- One sheet of the stator core in a small three-phase motor: 12 coils inside a ring of 14 magnets.
- Datum: motor axis.
- The core sits on a round boss, 8.96 mm in diameter, with one flat 4.2 mm from the axis. The flat sets the core's angle, so that the coil ends meet the lead notch.
- The boss has room for a core 5 mm tall.
- The magnets' inner faces turn on a diameter of 22.5 mm.
- Coils are wound round the teeth, over 0.15 mm of insulation.
- Speed 25,000 rpm, so the field alternates at 2.9 kHz; peak torque 0.12 N m.
- Four motors an aircraft: 8,000 cores a year.

At 2.9 kHz a solid core would overheat from eddy currents, so it is built from thin insulated sheets. M270-35A is 0.35 mm thick, and 14 sheets make 4.9 mm. Thinner sheet would run cooler; core heat has to be measured.

The number needed pays for a progressive die, which repeats the slots and the bore's flat exactly.

The outside diameter of 22 mm leaves a 0.25 mm air gap. Twelve teeth, 1.8 mm wide, stand on a yoke that is also 1.8 mm deep. The flux of a tooth parts there and returns both ways, so about 0.9 mm would carry it; the rest keeps the yoke cooler and stiffens the sheet. Shoes 0.8 mm thick spread the flux toward the magnets and keep the coils in. The 1.4 mm mouths between them let the wire pass.

The 9 mm bore slides over the boss with 0.02 mm a side, and its flat has the same clearance.

The model, in build123d:

```python
"""Lamination."""

from build123d import *

BOSS_D = 8.96
BOSS_FLAT = 4.2  # from the axis; it clocks the stator, so that the phase tails stand in the notch
STATOR_D = 22
STATOR_BORE = 9
YOKE_D = 12.6
STATOR_FLAT = BOSS_FLAT + (STATOR_BORE - BOSS_D) / 2
TEETH, TOOTH_W, SHOE_T, SLOT_MOUTH = 12, 1.8, 0.8, 1.4
LAMINATION_T = 0.35


def stator_outline(grow=0):
    """Yoke, teeth and shoes; grow thickens them toward the slots."""
    with BuildSketch(mode=Mode.PRIVATE) as sketch:
        Circle(STATOR_D / 2)
        Circle(STATOR_D / 2 - SHOE_T - grow, mode=Mode.SUBTRACT)
        with PolarLocations(STATOR_D / 2, TEETH, 180 / TEETH):
            Rectangle(4 * SHOE_T, SLOT_MOUTH - 2 * grow, mode=Mode.SUBTRACT)
        with PolarLocations(YOKE_D / 2 - 1, TEETH):
            Rectangle((STATOR_D - YOKE_D - SHOE_T) / 2 + 1, TOOTH_W + 2 * grow, align=(Align.MIN, Align.CENTER))
        Circle(YOKE_D / 2 + grow)
    return sketch.sketch


def stator_bore():
    with BuildSketch(mode=Mode.PRIVATE) as sketch:
        Circle(STATOR_BORE / 2)
        with Locations((-STATOR_FLAT, 0)):
            Rectangle(1, STATOR_BORE, align=(Align.MAX, Align.CENTER), mode=Mode.SUBTRACT)
    return sketch.sketch


with BuildPart() as lamination:
    with BuildSketch():
        add(stator_outline())
        add(stator_bore(), mode=Mode.SUBTRACT)
    extrude(amount=LAMINATION_T)

result = lamination.part
```
